This piece joins a tall tool arm to the two carriages that move it sideways. From its centre, the carriages' level tops have their middles 25 mm in front and 25 mm behind; each is 65 mm along the travel and 48 mm across it. Each has four M5 threads, ±12.5 along and ±17 across from its own middle. The rear one also has two 4 mm dowels, ±18 across, standing out 5 mm. On top stand three bars 10 mm thick, with M5 threads in their ends: a web along the travel, threads at ±24, and a rib in front and behind, threads at 17 and 33 from the centre. The arm carries 25 kg at 324 mm above the carriages and stops at 2 m/s² in either direction, which makes 16 N m. 200 are needed a year.

The foot has to cover both carriages, which sets 66 × 100 mm. I mill it from 10 mm 6061-T6 plate in two set-ups.

It uses only the outer pair of threads on each carriage, at ±12.5, ±42. Counterbores over the inner pair, 8 mm from the centre, would cut under the web. The outer ones clear the ribs by 2.75 mm. They also stand 84 mm apart, so a fore-and-aft stop pulls with only 16 / 0.084 = 190 N on a pair of screws, and a crosswise one with 16 / 0.025 = 640 N. Each counterbore is 6 mm deep and leaves 4 mm under the head.

The six screws that hold the bars come up from below. Their heads are countersunk, because the underside lies flat on the carriages. Two slip holes of 4.03 mm take the rear carriage's dowels. The front carriage has none, so it can settle where its own rail wants it.

The part in CadQuery (millimetres):

```python
"""Arm foot."""

import cadquery as cq

GUIDE_OUT = 50  # from the front carriage's middle to the rear one's
LEAD_IN = 0.5  # chamfer at the mouth of every seat
CLEAR = {3: 3.4, 4: 4.5, 5: 5.5, 6: 6.6}
COUNTERBORE = {3: 6.2, 4: 8, 5: 9.5, 6: 11}
SUNK_HEAD = {3: (6.72, 2), 5: (11.2, 3)}  # ISO 10642: diameter, key
DOWEL_SLIP = 4.03  # its hole in the piece that is set on it
CAR_HOLES = (34, 25)
CAR_DOWELS = 18  # to each side
ARM_W = 66
ARM_DEEP = 100
ARM_T, ARM_SINK = 10, 6  # foot, web and ribs; counterbores in the foot
WEB_SCREWS = (-24, 24)
RIB_SCREWS = (17, 33)
ARM_SCREWS = [(x, 0) for x in WEB_SCREWS] + [(0, side * y) for side in (-1, 1) for y in RIB_SCREWS]


def grid_of(width, length):
    return [(x * width / 2, y * length / 2) for x in (-1, 1) for y in (-1, 1)]


ARM_HOLES = grid_of(CAR_HOLES[1], GUIDE_OUT + CAR_HOLES[0])
ARM_DOWELS = [(0, GUIDE_OUT / 2 + y) for y in (-CAR_DOWELS, CAR_DOWELS)]


def make_arm_foot():
    underside = cq.Workplane(cq.Plane(origin=(0, 0, 0), xDir=(-1, 0, 0), normal=(0, 0, -1)))
    return (
        cq.Workplane("XY")
        .box(ARM_W, ARM_DEEP, ARM_T, centered=(True, True, False))
        .faces(">Z")
        .workplane(origin=(0, 0, 0))
        .pushPoints(ARM_HOLES)
        .cboreHole(CLEAR[5], COUNTERBORE[5], ARM_SINK)
        .copyWorkplane(underside)
        .pushPoints(ARM_SCREWS)
        .cskHole(CLEAR[5], SUNK_HEAD[5][0], 90)
        .pushPoints(ARM_DOWELS)
        .cskHole(DOWEL_SLIP, DOWEL_SLIP + 2 * LEAD_IN, 90)
    )


result = make_arm_foot()
```
